A robot vacuum's dust bin needs a cover that swings up 90 degrees for emptying and leads filtered air forward at 1,500 Pa below room pressure, 100,000 a year. From the robot's centre on the floor (y forward, z up), the bin is 176 mm wide with its front at y −47.5 and a rear arc of radius 147; a foam seal 4 mm wide and 1.5 mm high lies round the edge on z 63.6, level with the top of a 120 x 46 mm filter centred at y −88, whose pull tabs rise to z 70.1 between x 59 and 64 on both sides, and the air leaves into a duct 64 mm wide from z 63.6 to 71.8. Hinge pins of 2 mm at y −44.8, z 65 are free from x 66 to 73 on both sides; the bin's knuckles, which stand from x 56 to 66 and hold them from x 59, reach up to z 67.65 and stop the lid's front wall at 90 degrees. Beads 6 mm long stand 1.1 mm out of the bin's sides at y −106.5, z 60 to 62, and there is room up to z 73.7 and out to x ±95.

The lid is a shallow ABS hood with 1.6 mm walls, so the space over the filter becomes the air channel. Its rim stops at z 64.6 and squeezes the seal from 1.5 to 1 mm. The front wall is open over 66 mm, a little wider than the duct.

Suction presses the lid down with 0.0157 m² × 1,500 Pa = 24 N. Two inner ribs at x ±45 reach down to the filter; they prop the roof and keep the filter seated.

On each side a springy catch snaps over the bin's bead. It is about 1.2 mm thick and bends by 0.75 mm over 11.9 mm: 1.5 × 1.2 × 0.75 / 11.9² = 1% strain, fit for daily use. Its tip turns outward for a fingernail.

The hinge eyes are open to the front by 1.6 mm, so a lid forced too far springs off its pins and doesn't break. Slides form the eyes and catches.

The model, in CadQuery:

```python
"""Bin lid."""

import math
import cadquery as cq

RIB = 1.4
DRAFT = 0.6
PIN_D = 2  # knurled steel hinge pins
GEAR_PIN_L = 14
DUCT_T = 1.6
DUCT_TOP = 71.8
DUCT_MOUTH_W = 66
BIN_X, BIN_FRONT_Y, BIN_R, BIN_Z = 88, -47.5, 147, (18, 62)
TRAY_Z = BIN_Z[1]
FILTER_SIZE = (120, 46, 8)
FILTER_Y = -88
LID_X = BIN_X - 1.2
LID_Z = TRAY_Z + DUCT_T + 1
CATCH_Y, CATCH_W, CATCH_X, CATCH_Z, BEAD = -106.5, 11, BIN_X + 1.5, (56, 60), (6, 1.1)  # the lid's two catches
HINGE_Y, HINGE_Z, HINGE_X, KNUCKLE_R, CLIP_GAP = -44.8, 65, (56, 66), 2.4, 1.6


def polar(r, angle, about=(0, 0)):
    return about[0] + r * math.cos(math.radians(angle)), about[1] + r * math.sin(math.radians(angle))


def bearing(a, b):
    return math.degrees(math.atan2(b[1] - a[1], b[0] - a[0]))


def bin_block(inset, end):
    """The bin's outline, raised from the lid's rim and narrowing toward end."""
    front, back = BIN_FRONT_Y - inset, -200
    height = end - LID_Z
    disc = cq.Workplane("XY", origin=(0, 0, LID_Z)).circle(BIN_R - inset).extrude(height, taper=DRAFT)
    return (
        cq.Workplane("XY", origin=(0, (front + back) / 2, LID_Z))
        .rect(2 * (LID_X - inset), front - back)
        .extrude(height, taper=DRAFT)
        .intersect(disc)
    )


def catch_gaps():
    """They part the lid's catches from its wall."""
    x0, x1, z0 = LID_X - 0.35, BIN_X + 0.4, CATCH_Z[0] - 1
    return (
        cq.Workplane("XY", origin=((x0 + x1) / 2, CATCH_Y, z0))
        .rect(x1 - x0, CATCH_W + 1)
        .extrude(DUCT_TOP - z0, taper=DRAFT)
        .mirror("YZ", union=True)
    )


def catch_window():
    z0, z1 = CATCH_Z[1] - 0.1, BIN_Z[1] + 0.5
    return (
        cq.Workplane("YZ", origin=(BIN_X, CATCH_Y, (z0 + z1) / 2))
        .rect(BEAD[0] + 0.8, z1 - z0)
        .extrude(CATCH_X + 1 - BIN_X)
    )


def hinge_eye():
    """Open to the front, so that a lid forced past its stop springs off its pins and doesn't break."""
    plane = cq.Workplane("YZ", origin=(HINGE_X[1], HINGE_Y, HINGE_Z))
    length = BIN_X - HINGE_X[1]
    mouth = plane.center(1.5, 0).rect(3, CLIP_GAP).extrude(length)
    return plane.circle((PIN_D + 0.2) / 2).extrude(length).union(mouth)


def make_ears():
    """A band stretched round the knuckle and a small circle in the lid's front wall."""
    a, ra = (HINGE_Y, HINGE_Z), KNUCKLE_R
    b, rb = (BIN_FRONT_Y - 0.4, HINGE_Z + 3.2), 0.8
    way = bearing(a, b)
    turn = math.degrees(math.acos((ra - rb) / math.dist(a, b)))
    return (
        cq.Workplane("YZ", origin=(HINGE_X[1] + 0.3, 0, 0))
        .moveTo(*polar(ra, way + turn, a))
        .lineTo(*polar(rb, way + turn, b))
        .threePointArc(polar(rb, way, b), polar(rb, way - turn, b))
        .lineTo(*polar(ra, way - turn, a))
        .threePointArc(polar(ra, way + 180, a), polar(ra, way + turn, a))
        .close()
        .extrude(GEAR_PIN_L / 2)
        .cut(hinge_eye())
        .mirror("YZ", union=True)
    )


def make_catches():
    top, tip = DUCT_TOP + DUCT_T, CATCH_Z[0]
    return (
        cq.Workplane("XZ", origin=(0, CATCH_Y, 0))
        .polyline([
            (BIN_X + 0.2, tip + 2.6),
            (CATCH_X - 0.2, tip),
            (CATCH_X + 2.4, tip),
            (CATCH_X + 2.4, tip + 1.2),
            (CATCH_X, tip + 1.8),
            (CATCH_X, top),
            (LID_X - 1, top),
            (LID_X - 1, DUCT_TOP),
            (BIN_X + 0.2, DUCT_TOP),
        ])
        .close()
        .extrude(CATCH_W / 2, both=True)
        .edges(cq.selectors.NearestToPointSelector((CATCH_X, CATCH_Y, top)))
        .fillet(1)
        .cut(catch_window())
        .mirror("YZ", union=True)
    )


def make_bin_lid():
    low, top = LID_Z, DUCT_TOP + DUCT_T
    mouth = (
        cq.Workplane("XY", origin=(0, BIN_FRONT_Y - 1, low))
        .rect(DUCT_MOUTH_W, 6)
        .extrude(DUCT_TOP - low, taper=DRAFT)
    )
    ribs = (
        cq.Workplane("XY", origin=(0, FILTER_Y, DUCT_TOP))
        .pushPoints([(-45, 0), (45, 0)])
        .rect(RIB, FILTER_SIZE[1] + 6)
        .extrude(TRAY_Z + DUCT_T - DUCT_TOP, taper=DRAFT)
    )
    return (
        bin_block(0, top)
        .union(make_catches())
        .cut(catch_gaps())
        .union(make_ears())
        .cut(bin_block(DUCT_T, DUCT_TOP))
        .cut(mouth)
        .union(ribs)
    )


result = make_bin_lid()
```
